This is the left half of a survey drone's fuselage skin, 1,355 mm long, closed against a right half on the centre plane. Stations run aft from the firewall, heights from the thrust line. Inside, it is bonded to plywood frames, to 8 mm wide longerons along the seams and, under the tailplane, to a level seat of 6 mm plywood. The left wing lies against its flat side, 105 mm off centre: a 25 mm joiner enters at station 312, height 49, with a bolt, a plug and a pin behind it. A fuel valve of 10 mm sits at station 195, height 42, and an aerial bush of 6 mm on the back at station 895. The hatch's opening in the back is 135 mm wide, from station 24 to 625, and a camera looks down through a 70 mm window at station 425. The landing gear's clamps, 14 × 30 mm, pass through the belly 64 mm off centre at stations 82 and 212; the tail wheel's bush, with a 20 mm flange, sits on the centre plane at station 1,330. The rudder cable leaves through the back near station 1,100, 25 mm off centre, and the steering cable through the belly near station 1,170, 16 mm off centre. Behind station 1,210 the tailplane lies in a step 77 mm below the thrust line. A hard landing puts 65 N up on the tail wheel at station 1,358. Sun, petrol and oil reach the skin. The shop makes 120 a year, without resin lay-up or hard moulds.

With lay-up and hard moulds ruled out, I vacuum-form the shell from ASA sheet over a plug. ASA stands the sun, and paint keeps petrol off it. The section opens toward the seam with 2.5° of draft, so it lifts off the plug.

The wall is 1.2 mm. Just behind the front of the tailplane's step the back is cut away, and the landing gives 65 × 0.148 = 9.6 N m on an open tray about 60 mm wide and 29 mm high. Less the steering cables' slots, the skin alone has a section modulus of about 480 mm³ and would see 9,600 / 480 = 20 MPa, half of ASA's yield of about 40 MPa; the wood bonded inside lowers that. Strength therefore doesn't set the wall. The landing compresses the tray's upper edges, and the tailplane's seat, bonded along them, keeps them from buckling; elsewhere the frames and longerons do.

All openings are routed after forming, among them half the hatch and camera window, the wing's holes, slots for the rudder and steering cables, the landing gear's two holes and a drain. The joiner's hole is 25.6 mm, so the tube bears on the wood inside and not on the skin. The edge stops 0.09 mm short of the centre plane to leave room for glue.

CAD program (CadQuery, mm):

```python
"""Left shell."""

import math
import cadquery as cq

PLY = 3
BOND = 0.1  # glue line
PLAY = 0.2  # the skin's edge at the step stays this far below the tailplane
SEAM = 0.09  # each shell stands this far off the parting
WALL = 1.2
CABIN = 105  # half width
STERN = 1355
LINES = [
    (0, 78, -68, 64, 38, 34),
    (100, CABIN, -98, 79, 36, 37),
    (200, CABIN, -115, 88, 28, 39),
    (300, CABIN, -117, 91, 19, 40),
    (440, CABIN, -117, 86, 25, 40),
    (610, CABIN, -115, 65, 38, 43),
    (900, 64, -111, 3, 38, 36),
    (1215, 30, -106, -59, 14, 15),
    (STERN, 21, -103, -66, 10, 12),
]
FAIR = 90  # the corners of the lines plan are faired over this length each way
FULLNESS, DRAFT = 0.75, 2.5
STATIONS = range(-45, STERN + 46, 45)
HATCH_HALF = 67.5
HATCH_Y = (24, 625)
HATCH_R = 10
DRAIN_AT = (14, 246)
DRAIN_D = 7
TAIL_FRAME = 1207
TRAILING_AT = (540, 35.5)  # the aircraft balances at 25% of the mean chord when full, and at 30% when empty
INCIDENCE = 1
JOINER_AT = (-228, 9.4)
JOINER_D = 25
WING_BOLT_AT = (-175, 5)
WING_PLUG_AT = (-122, 5)
WING_PIN_AT = (-90, 4)
PLUG_LONG = 22
PLUG_HIGH = 9
TAIL_Z = -72
TAIL_CORE = 8
TAIL_SKIN = 0.5
TAIL_THICK = TAIL_CORE + 2 * (BOND + TAIL_SKIN)
TAIL_SEAT_Z = TAIL_Z - TAIL_THICK / 2
CABLE_SLOT, RUDDER_SLOT, STEERING_SLOT = 7, (24, 1062, 1122), (16.3, 1144, 1214)
STRUT_AT = (80, -96)
GEAR_SLOPE = 9.5
GEAR_BASE = 132
SADDLE_X = 64
SADDLE_WIDE = 14
SADDLE_LONG = 30
SADDLE_HIGH = 21
POST_Y = 1330
BUSH_FLANGE = (20, 2)
FILLER_AT = (195, 42)
FILLER_HOLE = 10.4
CAMERA_Y = 425
WINDOW_D = 70
AERIAL_AT = (12, 895)
AERIAL_HOLE = 7


def tan(degrees):
    return math.tan(math.radians(degrees))


def steps(a, b, count):
    return [a + (b - a) * k / count for k in range(count + 1)]


def solve(f, target, a=0.0, b=1.0):
    """Where the steadily rising or falling f reaches target."""
    rising = f(b) > f(a)
    for _ in range(36):
        middle = (a + b) / 2
        a, b = (middle, b) if (f(middle) < target) == rising else (a, middle)
    return a


def point(place, *xyz):
    return (place * cq.Location(cq.Vector(*xyz))).toTuple()[0]


def window(x0, x1, y0, y1, z0, z1, radius):
    """A block by its faces, with rounded upright edges."""
    return (
        cq.Workplane(origin=(x0, y0, z0))
        .box(x1 - x0, y1 - y0, z1 - z0, centered=False)
        .edges("|Z")
        .fillet(radius)
    )


def lines(y, inset=0.0):
    """Half width, keel, crown, and the bottom and top of the flat side at station y, `inset` inside the skin."""

    def plan(at):
        k = min(max(sum(row[0] < at for row in LINES) - 1, 0), len(LINES) - 2)
        a, b = LINES[k], LINES[k + 1]
        return [u + (v - u) * (at - a[0]) / (b[0] - a[0]) for u, v in zip(a[1:], b[1:])]

    spots = steps(-1, 1, 36)
    weights = [1 + math.cos(math.pi * s) for s in spots]
    columns = zip(*(plan(y + FAIR * s) for s in spots))
    w, keel, crown, shoulder, bilge = (sum(v * k for v, k in zip(column, weights)) / sum(weights) for column in columns)
    return w - inset, keel + inset, crown - inset, keel + bilge, crown - shoulder


def quarter(section, top):
    """Control points (x, z) of the shoulder or bilge, from the centre seam to the flat side."""
    w, keel, crown, low, high = section
    seam, side, fall = (crown, high, -w * tan(DRAFT)) if top else (keel, low, w * tan(DRAFT))
    return [(0, seam), (FULLNESS * w, seam + FULLNESS * fall), (w, side + FULLNESS * (seam + fall - side)), (w, side)]


def bezier(controls, t, k):
    return sum(c[k] * f for c, f in zip(controls, ((1 - t) ** 3, 3 * t * (1 - t) ** 2, 3 * t * t * (1 - t), t**3)))


def skin_z(x, y, inset, top=True):
    controls = quarter(lines(y, inset), top)
    return bezier(controls, solve(lambda t: bezier(controls, t, 0), abs(x)), 1)


def shell_section(y):
    outer, inner = lines(y), lines(y, WALL)
    shoulder, bilge = quarter(outer, True), quarter(outer, False)
    inner_shoulder, inner_bilge = quarter(inner, True), quarter(inner, False)
    return (
        cq.Workplane("XZ", origin=(0, y, 0))
        .bezier(shoulder)
        .lineTo(*bilge[-1])
        .bezier(bilge[::-1])
        .lineTo(*inner_bilge[0])
        .bezier(inner_bilge)
        .lineTo(*inner_shoulder[-1])
        .bezier(inner_shoulder[::-1])
        .close()
        .val()
    )


ROOT = cq.Location(cq.Vector(CABIN, *TRAILING_AT), cq.Vector(1, 0, 0), -INCIDENCE)
JOINER_YZ, WING_BOLT_YZ, WING_PLUG_YZ, WING_PIN_YZ = (
    point(ROOT, 0, *at)[1:] for at in (JOINER_AT, WING_BOLT_AT, WING_PLUG_AT, WING_PIN_AT)
)
GEAR = cq.Location(cq.Vector(0, *STRUT_AT), cq.Vector(1, 0, 0), -GEAR_SLOPE)
SADDLE_HOLES = [(SADDLE_X, round(point(GEAR, 0, y, SADDLE_HIGH / 2)[1])) for y in (0, GEAR_BASE)]
SADDLE_HOLE = (SADDLE_WIDE + 3, SADDLE_LONG + 6, 3.5)
BUSH_HOLE = BUSH_FLANGE[0] + 2
TAIL_STEP = (TAIL_FRAME + PLY, TAIL_SEAT_Z - PLAY)


def half_shell():
    """The left half of the fuselage, with the openings that both halves have."""
    shell = cq.Workplane(obj=cq.Solid.makeLoft([shell_section(y) for y in STATIONS]))
    shell = shell.intersect(
        cq.Workplane(origin=(SEAM, BOND, 0)).box(2 * CABIN, STERN - 2 * BOND, 300, centered=(False, False, True))
    )
    shell = shell.cut(window(-HATCH_HALF, HATCH_HALF, *HATCH_Y, 20, 100, HATCH_R))

    # rudder cable
    x, *ends = RUDDER_SLOT
    shell = shell.cut(window(x - CABLE_SLOT / 2, x + CABLE_SLOT / 2, *ends, -60, -10, 3.3))

    saddles = (
        cq.Workplane(origin=(0, 0, -130))
        .pushPoints(SADDLE_HOLES)
        .rect(*SADDLE_HOLE[:2])
        .extrude(60)
        .edges("|Z")
        .fillet(SADDLE_HOLE[2])
    )
    belly = (
        cq.Workplane(origin=(0, 0, -130))
        .moveTo(0, CAMERA_Y)
        .circle(WINDOW_D / 2)
        .moveTo(*DRAIN_AT)
        .circle(DRAIN_D / 2)
        .extrude(60)
    )
    shell = shell.cut(saddles).cut(belly)

    # steering cable and tail wheel
    x, *ends = STEERING_SLOT
    shell = shell.cut(window(x - CABLE_SLOT / 2, x + CABLE_SLOT / 2, *ends, -122, -92, 3.3))
    shell = shell.cut(cq.Workplane(origin=(0, POST_Y, -122)).circle(BUSH_HOLE / 2).extrude(30))

    # the step that the tailplane lies in
    shell = shell.cut(
        cq.Workplane(origin=(-1, *TAIL_STEP)).box(50, STERN + 10 - TAIL_STEP[0], -TAIL_STEP[1], centered=False)
    )

    wing = (
        cq.Workplane("YZ", origin=(CABIN - 10, 0, 0))
        .moveTo(*JOINER_YZ)
        .circle((JOINER_D + 0.6) / 2)
        .pushPoints([WING_BOLT_YZ, WING_PIN_YZ])
        .circle(7 / 2)
        .extrude(20)
    )
    plug = (
        cq.Workplane("YZ", origin=(CABIN - 10, *WING_PLUG_YZ))
        .rect(PLUG_LONG, PLUG_HIGH)
        .extrude(20)
        .edges("|X")
        .fillet(3.3)
    )
    return shell.cut(wing).cut(plug)


filler = cq.Workplane("YZ", origin=(CABIN, *FILLER_AT)).circle(FILLER_HOLE / 2).extrude(5, both=True)
aerial = cq.Workplane(origin=(*AERIAL_AT, skin_z(*AERIAL_AT, 0))).circle(AERIAL_HOLE / 2).extrude(5, both=True)

result = half_shell().cut(filler).cut(aerial)
```
